Two lengthwise members join the front and rear portals of a tracked chassis and support its deck. The portals' facing sides are 980 mm apart, and each offers a flat face from 664 to 760 mm above the ground, its upper outer corner rounded to a radius of 26 mm from 245 mm off the centreline outward. A deck rail 60 mm wide, from 160 to 220 mm off the centreline, lies along each member with its underside at 760 mm. In the worst case half of an 800 kg payload, 3.9 kN, bears at mid-span, with jolts to three times that. The chassis works outdoors in wet ground. Yearly need: 200.

A closed tube resists the twist of uneven ground as well as bending, and it only has to be sawn and drilled. I take 100 by 80 by 3 mm in S355, laid flat and cut square to 980 mm.

Half the payload at mid-span gives 3.9 kN × 0.98 m / 4 = 0.96 kN m. The section modulus is about 26.4 cm³, so the tube bears 36 MPa, or about 109 MPa in a threefold jolt, without counting the rail above it.

The 80 mm height fits within the portal's 96 mm face, with room for a weld below. The 100 mm width lets the inner side stand flush with the rail and leaves a 40 mm ledge outside it for a fillet weld. The tube's upper outer corner stands up to 1.9 mm past the portal's rounded one; about 1 mm of its wall still meets the portal there, and the weld has to fill the step. Both ends are closed by the portals, so a 6 mm hole in the underside lets hot air out during welding.

The part in FreeCAD (millimetres):

```python
"""Stringer. It lies along x with z up; the origin is in its middle, 720 mm above the ground and 210 mm off the chassis's centreline."""

import FreeCAD as App
import Part
from FreeCAD import Vector

TUBE_R = 6
VENT_D = 6
PORTAL_Y = (345, 1445)
PORTAL_DEEP = 120
SPAN = PORTAL_Y[1] - PORTAL_Y[0] - PORTAL_DEEP
STRINGER_W, STRINGER_H, STRINGER_WALL = 100, 80, 3


def rounded_bar(length, w, h, r):
    bar = Part.makeBox(length, w, h, Vector(-length / 2, -w / 2, -h / 2))
    long_edges = [e for e in bar.Edges if e.BoundBox.XLength > length / 2]
    return bar.makeFillet(r, long_edges)


length = SPAN
w = STRINGER_W
h = STRINGER_H
wall = STRINGER_WALL

tube = rounded_bar(length, w, h, TUBE_R)
tube = tube.cut(rounded_bar(length, w - 2 * wall, h - 2 * wall, TUBE_R - wall))
tube = tube.cut(Part.makeCylinder(VENT_D / 2, h, Vector(0, 0, -h)))

result = tube
Part.show(result)
```
